- Holds the shoulder servo of a small robot arm on its turntable.
- Datum: centre of the turntable's top; x along the arm, y across, z up.
- Turntable: 35 mm diameter, M3 threads at x = -10 and 10. A centre screw stands 2.35 mm proud, with a flange of 7.5 mm.
- Shoulder axis: parallel to y at x = 3, z = 18.
- Servo body: 41 mm long (x = -7 to 34) and 20 mm high, reaching across to y = 20.5. Its lead leaves the rear end through a grommet 5 mm wide and 1.2 mm long.
- The servo is screwed to a separate plate whose inner face is at y = -8. Two M3 spacers, 16 mm long, stand on that plate at x = -11 and 38, z = 31.
- The servo with its plate must go in from the side.
- Load: 1.0 N m about the shoulder axis.
- 2,000 a year, dry rooms.

The servo's plate already forms one side, so the cradle needs only a foot and one wall. That is a single bend in 2.5 mm 5052 sheet, cut by laser, and the 16 mm spacers set the gap instead of a second bend.

The wall's inner face is at y = 8, where the spacers end. Its window is 41.5 x 20.5 mm, 0.25 mm clear all round, with a notch 5.6 mm wide for the lead. The servo slides through it from the side.

The foot is a strip 61 mm long beside the bend, joined to a disc of 16 mm radius that is cut off along the bend. An 8 mm hole clears the centre screw's flange, so the foot lies flat. If the foot alone took the whole 1.0 N m across this hole, 13.5 mm of width would see 1000 / 14 = 71 N/mm², well below the sheet's yield of about 190. The foot's holes are drilled after bending. The window's lower edge lies only 2.75 mm above the bend, about one thickness of the sheet, and would bulge if it were cut in the flat. So the laser leaves the lowest 5 mm of the window standing, and this strip is milled out after bending, with 0.8 mm radii in the corners.

CAD program (CadQuery, mm):

```python
"""Cradle."""

import cadquery as cq

bent_t = 2.5
bend_r = 2.5
m3_clear = 3.4
play = 0.25
servo_near, servo_far, servo_w = -10, 31, 20
servo_flange_t = 2.5
servo_hole_near = -14
servo_hole_far = 35
servo_mid, servo_l = (servo_near + servo_far) / 2, servo_far - servo_near
lead_notch_w = 5.6
turntable_screw_r = 10
foot_r = 16
cradle_gap, cradle_l, cradle_above, cradle_below, cradle_corner_r = 16, 61, 18.5, 15.5, 5
cradle_spacer_y = 13
shoulder_x, shoulder_h = 3, bent_t + cradle_below
flange_z = 5.5
front_z = flange_z + servo_flange_t
hub_hole_d = 8

cradle_wall_y = cradle_gap - front_z
cradle_bend_y = cradle_wall_y - bend_r
cradle_spacers = [(servo_hole_near, cradle_spacer_y), (servo_hole_far, cradle_spacer_y)]


def wall_plane():
    """The inner face of the wall, about the shoulder axis."""
    return cq.Workplane("XZ", origin=(shoulder_x, cradle_wall_y, shoulder_h))


def servo_window():
    """Passes a standard servo's body."""
    body = (
        wall_plane()
        .center(servo_mid, 0)
        .rect(servo_l + 2 * play, servo_w + 2 * play)
        .extrude(-bent_t)
        .edges("|Y")
        .fillet(0.8)
    )
    notch = (
        wall_plane()
        .center(servo_near, 0)
        .rect(2 * (servo_near - servo_hole_near + 1), lead_notch_w)
        .extrude(-bent_t)
        .edges("|Y")
        .fillet(0.8)
    )
    return body.union(notch)


def cradle_wall():
    below = cradle_below - bend_r
    return (
        wall_plane()
        .center(servo_mid, -below)
        .rect(cradle_l, below + cradle_above, centered=(True, False))
        .extrude(-bent_t)
        .edges("|Y")
        .edges(">Z")
        .fillet(cradle_corner_r)
        .cut(wall_plane().pushPoints(cradle_spacers).circle(m3_clear / 2).extrude(-bent_t))
        .cut(servo_window())
    )


def cradle_foot():
    beyond_bend = (
        cq.Workplane("XY")
        .center(0, cradle_bend_y)
        .rect(2 * foot_r, foot_r, centered=(True, False))
        .extrude(bent_t)
    )
    strip = (
        cq.Workplane("XY")
        .center(shoulder_x + servo_mid, -front_z)
        .rect(cradle_l, cradle_bend_y + front_z, centered=(True, False))
        .extrude(bent_t)
    )
    return (
        cq.Workplane("XY")
        .circle(foot_r)
        .extrude(bent_t)
        .cut(beyond_bend)
        .union(strip)
        .faces("<Z")
        .workplane(origin=(0, 0, 0))
        .hole(hub_hole_d)
        .faces("<Z")
        .workplane(origin=(0, 0, 0))
        .polarArray(turntable_screw_r, 0, 360, 2)
        .hole(m3_clear)
    )


def cradle_bend(t, r):
    """A right-angle bend that leaves the foot toward +y and rises."""
    return (
        cq.Workplane("YZ", origin=(shoulder_x + servo_mid, cradle_bend_y, 0))
        .moveTo(0, 0)
        .threePointArc(((t + r) * 0.5**0.5, (t + r) * (1 - 0.5**0.5)), (t + r, t + r))
        .lineTo(r, t + r)
        .threePointArc((r * 0.5**0.5, t + r - r * 0.5**0.5), (0, t))
        .close()
        .extrude(cradle_l / 2, both=True)
    )


result = cradle_foot().union(cradle_bend(bent_t, bend_r)).union(cradle_wall())
```
